Design the piece that closes the front of an actuator's guide tube and guides its push rod. Datum: rod axis, with z = 0 at the tube's front end, forward positive; mm.

- Rod: 20 across, slides 50. The thrust bypasses this part; it takes only stray side load.
- Tube: round, radius 14.5, 7 degree flanks, flat side 22 from the axis. For 5.2 behind its end the wall is milled to 1.1, with inside corners of radius 4.2. Deeper in, rails leave a channel 8.4 wide along the flat side, open to 19.95 from the axis.
- An O-ring of 1.8 section seals inside that mouth.
- One M3.5 screw enters through the flat side at z −7.5. Its blunt end reaches to 16 from the axis; its head is 7 across. Its hole opens behind the O-ring, so sealant goes on its thread and under its head.
- A soft wiper has a bead 24.5 across and 1.4 high, which must snap in.
- Room: a circuit board ends at z −19, and the rod's fork comes back to z 13.5.
- Hosed down, IP65. 20,000 a year.

With no thrust to carry, glass-filled nylon is strong enough, and one moulding can be bush, plug and wiper holder.

The rod runs in a bush 12 mm long. Its bore opens from 20.25 at the front to 20.5 inside, because the core needs draft. A short pilot centres the cap in the tube's mouth. Behind it a narrower spigot leaves 1.35 mm for the O-ring, a squeeze of 25%.

A tongue reaches 11.5 mm into the tube and takes the side screw's end in a 3.6 mm hole, so one screw holds the cap. The skirt outside the tube is about 1 mm thick, with an 8 mm notch for the screw's head. Wells core out the corners to keep the walls even.

The wiper's groove, 24.6 across and 1.5 wide, is an undercut. It is milled after moulding, which keeps the mould simple.

The part in CadQuery (millimetres):

```python
"""Front cap. Here z = 0 is the side screw's axis, 7.5 behind the tube's front end; forward is positive, and the tube's flat side faces +x."""

from math import cos, radians, sin, tan
import cadquery as cq

PLASTIC_DRAFT = 0.7
TUBE_R, TUBE_SIDE, TUBE_FLANK, TUBE_CORNER = 14.5, 22, 7, 2
TUBE_Z = 8.5
TUBE_L = 99.5
MOUTH_WALL = 1.1
MOUTH_CORNER = 4.2
MOUTH_L = 5.2
SIDE_SCREW_Z = (11.5, 100.5)
SIDE_THREAD = 3.5
SOCKET_WALL = 2.8
BOX_SIDE = TUBE_SIDE + SOCKET_WALL
CAP_Z, CAP_L, CAP_WALL, CAP_BORE = SIDE_SCREW_Z[1], 18, 1.2, 20.25
POCKET_X, POCKET_W, POCKET_L, NOTCH_D = 15.6, 4.4, 9, 8
WIPER_D, WIPER_SEAT = 23.2, 3.5
WIPER_GROOVE_D, WIPER_GROOVE_W, CAP_PLAY, TONGUE_X, TONGUE_W = 24.6, 1.5, 0.25, (13, 19.5), 7.2
CORD_GAP = 1.35
PILOT_L = 2.4


def polar(r, angle):
    return r * cos(radians(angle)), r * sin(radians(angle))


def flank_y(grow, x):
    return (TUBE_R + grow) / cos(radians(TUBE_FLANK)) - x * tan(radians(TUBE_FLANK))


def tube_outline(grow=0, corner=TUBE_CORNER):
    """The guide tube's D section, grown all round."""
    r, side = TUBE_R + grow, TUBE_SIDE + grow
    top, bottom = polar(r, 90 - TUBE_FLANK), polar(r, TUBE_FLANK - 90)
    outline = (
        cq.Workplane()
        .moveTo(*top)
        .threePointArc((-r, 0), bottom)
        .lineTo(side, -flank_y(grow, side))
        .lineTo(side, flank_y(grow, side))
        .close()
    )
    wire = outline.val().fillet2D(corner, outline.vertices(">X").vals())
    return cq.Workplane().add(wire).toPending()


def mouth_outline(inset=0):
    return tube_outline(-MOUTH_WALL - inset, MOUTH_CORNER - inset)


def disc(d, x=0):
    return cq.Workplane().moveTo(x, 0).circle(d / 2)


def oblong(x0, x1, width, corner):
    outline = (
        cq.Sketch()
        .push([((x0 + x1) / 2, 0)])
        .rect(x1 - x0, width)
        .reset()
        .vertices()
        .fillet(corner)
    )
    return cq.Workplane().placeSketch(outline)


def prism(outline, start, end, draft=0, edge=0):
    """Extrudes an outline from one z to another; it narrows by the draft, and its far edge may be rounded."""
    body = outline.extrude(abs(end - start), taper=draft)
    if edge:
        body = body.faces(">Z").edges().fillet(edge)
    if end < start:
        body = body.mirror("XY")
    return body.translate((0, 0, start))


def cross_hole(d, z, start, end):
    return cq.Workplane("YZ", origin=(start, 0, z)).circle(d / 2).extrude(end - start)


def cap_pockets():
    pocket = prism(oblong(POCKET_X, 2 * TUBE_SIDE, POCKET_W + 0.2, 0.3), CAP_L, CAP_L - POCKET_L, PLASTIC_DRAFT)
    core = prism(disc(2.4, POCKET_X + 1.4), CAP_L - POCKET_L, 3.5, PLASTIC_DRAFT)  # cores out the tongue
    return pocket.union(core)


def cap_envelope():
    return (
        prism(tube_outline(CAP_WALL, TUBE_CORNER + 1), 0, CAP_L, PLASTIC_DRAFT, 0.6)
        .cut(cap_pockets())
        .cut(prism(disc(WIPER_D), CAP_L, CAP_L - WIPER_SEAT))
    )


def spigot_wells(hub_d, inset=0):
    """Core out the cap's corners on either side of its tongue."""
    wells = (
        cq.Sketch()
        .face(mouth_outline(CORD_GAP + 1.2 + inset).val())
        .circle(hub_d / 2, mode="s")
        .push([(TUBE_SIDE / 2, 0)])
        .rect(TUBE_SIDE, TONGUE_W + 2 * inset, mode="s")
        .reset()
        .vertices(cq.selectors.BoxSelector((0, -TUBE_SIDE, -1), (TONGUE_X[0] + 1, TUBE_SIDE, 1)))
        .fillet(0.5)
    )
    return cq.Workplane().placeSketch(wells)


def cap_moulding():
    shoulder, deck = TUBE_Z + TUBE_L - CAP_Z, CAP_L - 2.5
    spigot = shoulder - MOUTH_L + 0.2
    coring = (  # leaves four pads that seat on the tube's end
        cq.Sketch()
        .face(tube_outline(CAP_PLAY - 0.15, TUBE_CORNER + CAP_PLAY).val())
        .face(mouth_outline(-0.05).val(), mode="s")
        .push([(TUBE_SIDE, 0)])
        .rect(2 * TUBE_SIDE, TONGUE_W, mode="s")
        .reset()
        .push([(-TUBE_SIDE / 2, 0)])
        .rect(TUBE_SIDE, 2, mode="s")
        .reset()
        .push([(1, 0)])
        .rect(2, 3 * TUBE_R, mode="s")
        .reset()
    )
    return (
        cap_envelope()
        .cut(prism(tube_outline(CAP_PLAY, TUBE_CORNER + CAP_PLAY), 0, shoulder, PLASTIC_DRAFT))
        .cut(prism(cq.Workplane().placeSketch(coring), shoulder, deck, PLASTIC_DRAFT))
        .union(prism(mouth_outline(0.05), shoulder, shoulder - PILOT_L, PLASTIC_DRAFT))  # pilot
        .union(prism(mouth_outline(CORD_GAP), shoulder - PILOT_L, spigot, PLASTIC_DRAFT))  # the O-ring's seat
        .union(prism(oblong(*TONGUE_X, TONGUE_W, 0.5), spigot, -NOTCH_D / 2, 0.5))  # tongue for the side screw
        .cut(prism(spigot_wells(CAP_BORE + 3), spigot, CAP_L - WIPER_SEAT - 2, PLASTIC_DRAFT))
        .cut(prism(spigot_wells(WIPER_GROOVE_D + 2.4, 0.2), spigot, deck, PLASTIC_DRAFT))
        .cut(cap_pockets())
        .cut(prism(disc(CAP_BORE + 0.25), spigot, CAP_L - WIPER_SEAT, 0.6))  # guides the rod
        .cut(cross_hole(NOTCH_D, 0, TUBE_SIDE, BOX_SIDE))
        .cut(cross_hole(SIDE_THREAD + 0.1, 0, TONGUE_X[0], TUBE_SIDE))
    )


result = cap_moulding().cut(
    prism(disc(WIPER_GROOVE_D), CAP_L - WIPER_SEAT, CAP_L - WIPER_SEAT + WIPER_GROOVE_W)
)
```
